A 6 mm lead screw on a small slide needs its free end held in line. The part that does this stands upright on the slide's base. Sizes are from the screw's axis and from the face toward the moving carriage.

- Ball bearing 13 outside, 4 bore, 5 wide, on the axis and flush with that face; its outer ring is bonded in.
- The screw's 4 mm journal floats in the bearing and ends 5.4 behind the face.
- The base's seat is 30 wide and 15.5 below the axis. The part slides on along the axis until its face meets the ends of the base's walls.
- A 2.5 mm dowel stands 2 above the seat on the centreline, 2.75 behind the face. M2.5 screws come up 6.5 either side of it and reach 5.2 above the seat.
- The bearing's seat must be within a 0.04 zone of the foot and dowel.
- The carriage may stop against the face with 31 N at axis height.
- 2,000 a year.

The bearing seat's place relative to the foot decides whether the screw runs free, so I mill the plate from 6061 flat bar and bore the seat. The plate is 6 mm thick, which holds the 5 mm bearing and leaves a shoulder behind it. The seat is 13.02 across for a bonded fit. A relief of 9.5, cut 0.2 deeper, keeps the shoulder off the inner ring, and a 5 mm hole runs through behind.

A fork in the foot, 2.52 wide and open through the full thickness, lets the plate slide over its dowel up to the walls. The two M2.5 threads are 6 deep for 5.2 of screw.

A stop at 31 N tips the plate about its outer foot edge: 31 x 15.5 / 3.05 is about 160 N, or 80 N a screw, which is light for M2.5.

The model, in FreeCAD:

```python
"""End plate."""

from math import radians, sqrt, tan

import FreeCAD as App
import Part
from FreeCAD import Vector

PITCH = {1.6: 0.35, 2: 0.4, 2.5: 0.45, 3: 0.5}
EDGE = 0.2
LEAD_IN = 0.3
WIDTH = 30
SEAT_Z = 5.5  # the base's seat for the plate; this and the next two heights are from the base's underside
AXIS_Z = 21
END_T, END_TOP = 6, 28.5  # thickness, and the height of the top
FOOT_IN, FOOT_Y = 2.75, 6.5  # two M2.5 from below and a dowel between them, from the inner face
FOOT_TAP = 6
DOWEL_D = 2.5
FORK_W, FORK_H, FORK_R = DOWEL_D + 0.02, 3.2, 1.2  # the plate slides over its dowel, up to the ends of the walls
END_HOLE_D, END_RELIEF = 5, 0.2
BEARING_624 = (4, 6.9, 13, 5)
BEARING_D = 13
SEAT_D = BEARING_D + 0.02  # room for the bond
BEARING_RELIEF_D = 9.5  # shoulders touch the outer ring only


def drill_depth(d, thread):
    """Full-diameter depth of the tap drill under a blind thread."""
    return thread + 1.5 * PITCH[d]


def drilled(d, depth, top_d=None, top_depth=0):
    """The room of a blind hole under z = 0, ending in the drill's point; top_d is its thread."""
    point = d / 2 / tan(radians(70))
    hole = Part.makeCylinder(d / 2, depth, Vector(0, 0, -depth))
    hole = hole.fuse(Part.makeCone(0, d / 2, point, Vector(0, 0, -depth - point)))
    if top_d:
        hole = hole.fuse(Part.makeCylinder(top_d / 2, top_depth, Vector(0, 0, -top_depth)))
    return hole.removeSplitter()


def tapped(d, thread):
    return drilled(d - PITCH[d], drill_depth(d, thread), d, thread)


def plate_outline(top, radius):
    x, y0, y1 = WIDTH / 2, SEAT_Z - AXIS_Z, top - AXIS_Z
    fx, fy = FORK_W / 2, SEAT_Z - AXIS_Z + FORK_H
    m = radius * (1 - sqrt(0.5))
    fm = FORK_R * (1 - sqrt(0.5))

    def line(xa, ya, xb, yb):
        return Part.LineSegment(Vector(xa, ya, 0), Vector(xb, yb, 0)).toShape()

    def arc(xa, ya, xm, ym, xb, yb):
        return Part.Arc(Vector(xa, ya, 0), Vector(xm, ym, 0), Vector(xb, yb, 0)).toShape()

    edges = [
        line(-x, y0, -fx, y0),
        line(-fx, y0, -fx, fy - FORK_R),
        arc(-fx, fy - FORK_R, -fx + fm, fy - fm, -fx + FORK_R, fy),
        line(-fx + FORK_R, fy, fx - FORK_R, fy),
        arc(fx - FORK_R, fy, fx - fm, fy - fm, fx, fy - FORK_R),
        line(fx, fy - FORK_R, fx, y0),
        line(fx, y0, x, y0),
        line(x, y0, x, y1 - radius),
        arc(x, y1 - radius, x - m, y1 - m, x - radius, y1),
        line(x - radius, y1, -x + radius, y1),
        arc(-x + radius, y1, -x + m, y1 - m, -x, y1 - radius),
        line(-x, y1 - radius, -x, y0),
    ]
    return Part.Face(Part.Wire(edges))


def plate_blank(thickness, top, radius):
    """A plate about the screw's axis: Y is up, and the face toward the carriage lies on z = 0."""
    outline, screw_hole = plate_outline(top, radius), tapped(2.5, FOOT_TAP)
    plate = outline.extrude(Vector(0, 0, thickness))
    plate = plate.makeChamfer(EDGE, [e for e in plate.Edges if e.BoundBox.ZLength < 0.01])
    upward = App.Rotation(Vector(1, 0, 0), 90)
    for x in (-FOOT_Y, FOOT_Y):
        place = App.Placement(Vector(x, SEAT_Z - AXIS_Z, FOOT_IN), upward)
        plate = plate.cut(screw_hole.transformed(place.toMatrix()))
    return plate


plate = plate_blank(END_T, END_TOP, LEAD_IN)
plate = plate.cut(Part.makeCylinder(SEAT_D / 2, BEARING_624[3]))
plate = plate.cut(Part.makeCone(SEAT_D / 2 + EDGE, SEAT_D / 2 - EDGE, 2 * EDGE))
plate = plate.cut(Part.makeCylinder(BEARING_RELIEF_D / 2, BEARING_624[3] + END_RELIEF))
plate = plate.cut(Part.makeCylinder(END_HOLE_D / 2, END_T))

result = plate.removeSplitter()
Part.show(result)
```
